A glass code disc, 36 x 12 x 1, has to turn true with a motor shaft, on an encoder's own pair of bearings. Heights run up from the encoder's mounting face: the shaft's tail is 8 across, ends at 8.5 with an M3 thread, and has an open slot 2.1 wide down its side for clocking; the bearings, 12 bore and 14.9 over the inner rings, lie at 1.5 to 6.5 and 8.5 to 13.5 and are to be preloaded against each other with 15 N; the disc belongs at 15 to 16, under a detector at 16.3 and a board at 18.5. Speed is 3000 rpm, torque is negligible, and 20,000 are made a year.

The disc can run no truer than the hub, so bearing seat, flange and tail bore are turned in one chucking from brass, which cuts cleanly to fine sizes. The top, with the disc's seat, is finished in a collet.

The hub is hollow. The tail enters its 8 mm bore and meets a web 2.5 thick, and one M3 screw in a 6.2 recess pulls the web down on it. A 2 mm pin pressed in at height 4 enters the tail's slot.

The upper bearing has a 12 mm seat and stops on a step of 14.5, which touches the inner ring alone. Lower down the hub is 11.97, so the second ring can slide under the 15 N while its glue sets. The disc lies on a 20 mm flange, round an 11.94 pilot that ends at 16.5, well below the board; the 0.06 of play lets it be centred by its track before the glue sets.

The part in CadQuery (millimetres):

```python
"""Encoder hub. A hollow shaft: its pin enters the slot in the motor shaft's tail, and one screw clamps its floor on the tail's end."""

import cadquery as cq

PIN_PRESS = 0.02  # interference of the pin, on the diameter
CLEARANCE = {2: 2.4, 2.5: 2.9, 3: 3.4, 4: 4.5}
HOUSING_L = 144.5
ENCODER_BEARING = (12, 21, 5, 14.9)  # 6801
TAIL_D = 8
TAIL_END = 177
GLUE_LINE = 0.03
POST_END = 23.7
FLEX_T = 0.3
BASE_LIP = 1.5
BEARING_SPACER = (20.9, 18, 2)  # between the outer rings alone
INDEX_PIN_D = 2
INDEX_PIN_Z = 4
DISC_T = 1
HUB_STEP_D, HUB_FLANGE_D, HUB_FLANGE_T, HUB_STEP, HUB_WEB, HUB_RECESS_D = 14.5, 20, 1, 0.5, 2.5, 6.2
BASE_Z = HOUSING_L + POST_END + FLEX_T
ENCODER_BEARINGS = [BASE_LIP, BASE_LIP + ENCODER_BEARING[2] + BEARING_SPACER[2]]
BASE_FLOOR = ENCODER_BEARINGS[1] + ENCODER_BEARING[2]
DISC_Z = BASE_FLOOR + HUB_STEP + HUB_FLANGE_T
HUB_FLOOR = TAIL_END - BASE_Z


def half_section(points):
    """The face of (radius, z) points that a round piece is revolved from."""
    return cq.Workplane("XZ").polyline(points).close()


HUB_R, HUB_TOP = ENCODER_BEARING[0] / 2, DISC_Z + DISC_T + 0.5
HUB_SEATS = [(HUB_R - 0.3, 0), (HUB_R - GLUE_LINE / 2, 0.3), (HUB_R - GLUE_LINE / 2, ENCODER_BEARINGS[1] - 1), (HUB_R, ENCODER_BEARINGS[1] - 0.5), (HUB_R, BASE_FLOOR)]
HUB_NOSE = [*HUB_SEATS, (HUB_STEP_D / 2, BASE_FLOOR), (HUB_STEP_D / 2, BASE_FLOOR + HUB_STEP), (HUB_FLANGE_D / 2, BASE_FLOOR + HUB_STEP), (HUB_FLANGE_D / 2, DISC_Z)]
HUB_PILOT = [(HUB_R - GLUE_LINE, DISC_Z), (HUB_R - GLUE_LINE, HUB_TOP - 0.3), (HUB_R - 0.3, HUB_TOP)]

seat, hole = HUB_FLOOR + HUB_WEB, CLEARANCE[3] / 2
hub = half_section([*HUB_NOSE, *HUB_PILOT, (HUB_RECESS_D / 2, HUB_TOP), (HUB_RECESS_D / 2, seat), (hole, seat), (hole, HUB_FLOOR),
                    (TAIL_D / 2, HUB_FLOOR), (TAIL_D / 2, 0.3), (TAIL_D / 2 + 0.3, 0)]).revolve(360, (0, 0, 0), (0, 1, 0))
hub = hub.cut(cq.Workplane("YZ").center(0, INDEX_PIN_Z).circle((INDEX_PIN_D - PIN_PRESS) / 2).extrude(HUB_R))

result = hub
```
